- The ledge on which a tablet stands in a robot's clamp. It carries the tablet's 7 N and keeps its lower edge from swinging forward when the head nods down.
- Datum: the clamp's back face for depth, the tablet's lower edge for height.
- The tablet's back lies at depth 15.5, and tablets are up to 11 thick.
- It stands on two rubber pads, 10 x 11 and 1.7 thick under load, at 14.5 to either side.
- The clamp's hollow tail ends at height -1.5. Inside it is 31.6 wide, from depth 2.4 to 11. Two round bosses, 6 across, cross it at height 13, 7.5 to either side. They stand on the clamp's front cover, which closes the tail after the ledge is in.
- A charging plug must reach the middle of the tablet's lower edge from below.
- Little of the screen's border may be covered. 3,000 a year.

The tail and its bosses suggest the fixing: a tab that goes into the open tail and is pinned by the bosses, through two 6.2 holes, when the cover goes on. The tab is 24 high, with side flanges that make it a channel and fill the tail's depth. The tablet's 7 N acts about 17 mm in front of it, only 0.12 N m, so moulding sets the walls rather than strength.

The foot is a trough, 42 wide at its rim and 8 deep, narrowing to 30 below. Hollowing keeps the walls near 2.5. Two ribs inside support the pads' inner edges, and the trough's side walls the outer ones.

In front a lip, 2.5 thick, rises 8 above the rim. It covers about 6 of the tablet's border and tapers upward. The throat behind it is 12 deep, enough for 11.

A slot of 15 x 9 in the trough's floor lets the plug in between the ribs. PC-ABS survives a tablet dropped in carelessly.

The part in build123d (millimetres):

```python
"""Lower jaw. TABLET_FOOT, FOOT_RIM and TAB_SCREWS give heights from the clamp's middle, 90 above the tablet's lower edge."""

import math
from build123d import *

WALL, DRAFT = 2.5, 1
SMALL_BOSS_D = 6
TABLET_FOOT = -90
THROAT = 12
TAIL_X = 18
BODY_FLOOR = 2.4
BODY_H = 11
BODY_WALL = 2.2
COVER_T = 2.5
BODY_R = 1
TAB_SCREWS = [(-7.5, -77), (7.5, -77)]
PAD_SQUEEZE = 0.3
FOOT_PAD = (10, 11, 2)
BACK_PAD = (90, 40, 2)
TABLET_BACK = BODY_H + COVER_T + BACK_PAD[2]
LIP_Z = TABLET_BACK + THROAT
LIP_T = 2.5
FOOT_RIM = TABLET_FOOT - FOOT_PAD[2] + PAD_SQUEEZE
FOOT_X = 21
FOOT_TIP = 15
FOOT_DROP = 8
FOOT_LIP = 8
FOOT_TAB = 24
PLUG_SLOT = (15, 9)


def taper(section, start, end, angle=DRAFT, at=Plane.XY):
    """A drafted prism: the section at height start, narrowing toward end."""
    face, height = section.face(), abs(end - start)
    prism = Solid.extrude_taper(face, (0, 0, height), angle) if angle else Solid.extrude(face, (0, 0, height))
    return at * Pos(0, 0, start) * (prism if end > start else prism.mirror(Plane.XY))


def post(d, start, end, angle=DRAFT, at=Plane.XY):
    """A round boss, pin or hole: diameter d at height start, narrowing toward end."""
    height = abs(end - start)
    plane = Plane(origin=(0, 0, start), z_dir=(0, 0, end - start))
    tip = d / 2 - height * math.tan(math.radians(angle))
    return at * (Solid.make_cone(d / 2, tip, height, plane) if angle else Solid.make_cylinder(d / 2, height, plane))


def outline(points, radius=0):
    """A flat face through the points, with rounded corners."""
    points = [Vector(*p) for p in points]
    clockwise = sum(a.cross(b).Z for a, b in zip(points, points[1:] + points[:1])) < 0
    face = Face(Wire.make_polygon(points[::-1] if clockwise else points))
    return face.fillet_2d(radius, face.vertices()) if radius else face


def oblong(x0, x1, y0, y1, radius=0):
    return outline([(x0, y0), (x1, y0), (x1, y1), (x0, y1)], radius)


def mirrored(half):
    """The points of a left half, followed by those of the right."""
    return [*half, *((-x, y) for x, y in reversed(half) if x)]


def cut(*tools):
    add(list(tools), mode=Mode.SUBTRACT)


def roots(shape, *features, least=0):
    """The inside corners, longer than least, where these bosses, ribs or walls meet the rest of the shape."""
    def inside(edge):
        middle, faces = edge @ 0.4, [face for face, rim in rims if edge in rim]
        a, b = faces[0].normal_at(middle), faces[-1].normal_at(middle)
        return a.get_angle(b) > 50 and shape.is_inside(middle + (a - b) * 0.05)

    rims = [(face, set(face.edges())) for face in shape.faces()]
    skins = [(feature.bounding_box(), feature.shell()) for feature in features]
    near = lambda p, box: all(low - 0.1 < v < high + 0.1 for low, v, high in zip(box.min, p, box.max))
    return [edge for edge in shape.edges() if edge.length > least and any(near(edge @ 0.4, box) and skin.distance_to(edge @ 0.4) < 0.01 for box, skin in skins) and inside(edge)]


def foot_section(wall):
    return taper(outline(mirrored([(FOOT_X - 1.3 * wall, 0), (FOOT_TIP - wall / 2, wall - FOOT_DROP)])), 0, 35, 0, Plane.XZ)


def lower_jaw_moulding():
    """z up from the rim that carries the pads, y from the screen toward the clamp's back."""
    front, back, inner = -LIP_Z - LIP_T, -BODY_FLOOR - 0.1, TAIL_X - BODY_WALL - 0.2
    with BuildPart() as jaw:
        add(foot_section(0) & taper(oblong(-30, 30, front, back), 0, -FOOT_DROP, 2))
        trough = (foot_section(WALL) & taper(oblong(-30, 30, -LIP_Z, back - WALL), 0, -FOOT_DROP)).solid()
        cut(trough)
        fillet(roots(jaw.part, trough), BODY_R)
        add([taper(oblong(x - 0.9, x + 0.9, -LIP_Z - 1, back - 1), 1 - FOOT_DROP, 0) for x in (-10, 10)])
        add(taper(outline(mirrored([(FOOT_X, 0), (FOOT_TIP, FOOT_LIP)])), 0, 35, 0, Plane.XZ) & taper(oblong(-30, 30, front, -LIP_Z), 0, FOOT_LIP))
        channel = outline(mirrored([(inner, back), (inner, 0.1 - BODY_H), (inner - 2.2, 0.1 - BODY_H), (inner - 2.2, back - WALL)]), BODY_R)
        add(taper(channel, 0, FOOT_TAB, 0.5))
        add(taper(channel, 0, 2 - FOOT_DROP, 0) & taper(oblong(-30, 30, front, back - 1), 0, -FOOT_DROP, 0))
        slot = -TABLET_BACK - PLUG_SLOT[1] / 2
        cut(taper(oblong(-PLUG_SLOT[0] / 2, PLUG_SLOT[0] / 2, slot - PLUG_SLOT[1] / 2, slot + PLUG_SLOT[1] / 2, 2), -FOOT_DROP, WALL - FOOT_DROP, 0))
    return jaw.part


def tab_holes():
    return [(Pos(x, -BODY_FLOOR, y - FOOT_RIM) * Rot(-90, 0, 0), SMALL_BOSS_D + 0.2, 4) for x, y in TAB_SCREWS]


moulding = lower_jaw_moulding()
holes = tab_holes()

with BuildPart() as piece:
    add(moulding)
    cut(*(post(d, -depth, 1, 0, place) for place, d, depth in holes))

result = piece.part
```
